This part is the hinge between a robot's forearm and its wrist, 300 a year. From the middle of the forearm's end, which is 94 mm wide with a 38 mm bore and an M10 threaded hole pointing at the middle, a tapered roller bearing of 30 mm bore sits on each side from 65 to 82 mm, with a 38 mm lip seal just inside it. The wrist swings on the bearings while the part stays fixed in the forearm, and in a hard stop one bearing takes up to 9 kN.

The bore and bearings set the two diameters, which leaves the material and the way the pin is held. At the forearm's face, 9 kN act 26.5 mm out on 38 mm: 238 N m over 5390 mm³ is 44 MPa. At the step down to 30 mm it is 29 MPa. Plain C45, turned and blackened, is ample.

The body is 37.98 mm, so it slides into the bore, and runs through to a shoulder at 65 mm on each side. The inner rings bear on these shoulders and the seals run on the body. Both ends are alike, so it cannot go in the wrong way round.

A groove 10.2 mm wide and 1 mm deep circles the middle. A set screw in it holds the pin endways at any angle, and the burr it raises stays below the surface, so the pin can still be driven out.

The model, in build123d:

```python
"""Wrist pin."""

import math
from functools import cache
from build123d import *

EAR_FACE = 88
PIN_LAND = 38
SMALL_BEARING = (30, 55, 17, 13)


def outline(points, plane=Plane.XY):
    """A face through corners (x, y) or (x, y, radius); a negative radius is a chamfer."""
    corners, runs = [Vector(*p[:2]) for p in points], []
    for k, (point, corner) in enumerate(zip(points, corners)):
        a, b = (corners[k - 1] - corner).normalized(), (corners[(k + 1) % len(points)] - corner).normalized()
        radius, half = point[2] if len(point) > 2 else 0, math.radians(a.get_angle(b)) / 2
        back = radius / math.tan(half) if radius > 0 else -radius
        middle = [corner + (a + b).normalized() * (radius / math.sin(half) - radius)] if radius > 0 else []
        runs.append([corner + a * back, *middle, corner + b * back] if radius else [corner])
    edges = []
    for run, following in zip(runs, runs[1:] + runs[:1]):
        if len(run) > 1:
            edges.append(Edge.make_three_point_arc(*run) if len(run) == 3 else Edge.make_line(*run))
        edges.append(Edge.make_line(run[-1], following[0]))
    face = Face(Wire(edges))
    return plane.from_local_coords(face if face.normal_at().Z > 0 else -face)


def profile(points):
    """Half a round piece's section, as (radius, z), to be revolved about Z."""
    return outline(points, Plane.XZ)


def machine(cuts):
    """Takes the machined features out of the part that is being built."""
    for cut in cuts:
        add(cut.solids(), mode=Mode.SUBTRACT)


def one(builder):
    """The builder's single solid, about its own origin."""
    (solid,) = builder.part.solids()
    return solid


FIT = 0.02  # a sliding or locating fit's play, off the shaft


def turned(points, cuts=()):
    with BuildPart() as piece:
        revolve(profile(points), Axis.Z)
        machine(cuts)
    return one(piece)


WRIST_SPIGOT = 6
WRIST_PIN_SHOULDER = EAR_FACE - WRIST_SPIGOT - SMALL_BEARING[2]


def wrist_pin_section():
    """The forearm's set screw stands in its groove."""
    body, seat, end = (PIN_LAND - FIT) / 2, SMALL_BEARING[0] / 2, EAR_FACE - WRIST_SPIGOT
    half = [(body - 1, 5.1), (body, 5.1), (body, WRIST_PIN_SHOULDER, -0.8), (seat, WRIST_PIN_SHOULDER), (seat, end, -1), (0, end)]
    return [(r, -z, *c) for r, z, *c in half[::-1]] + half


@cache
def make_wrist_pin():
    return turned(wrist_pin_section())


result = make_wrist_pin()
```
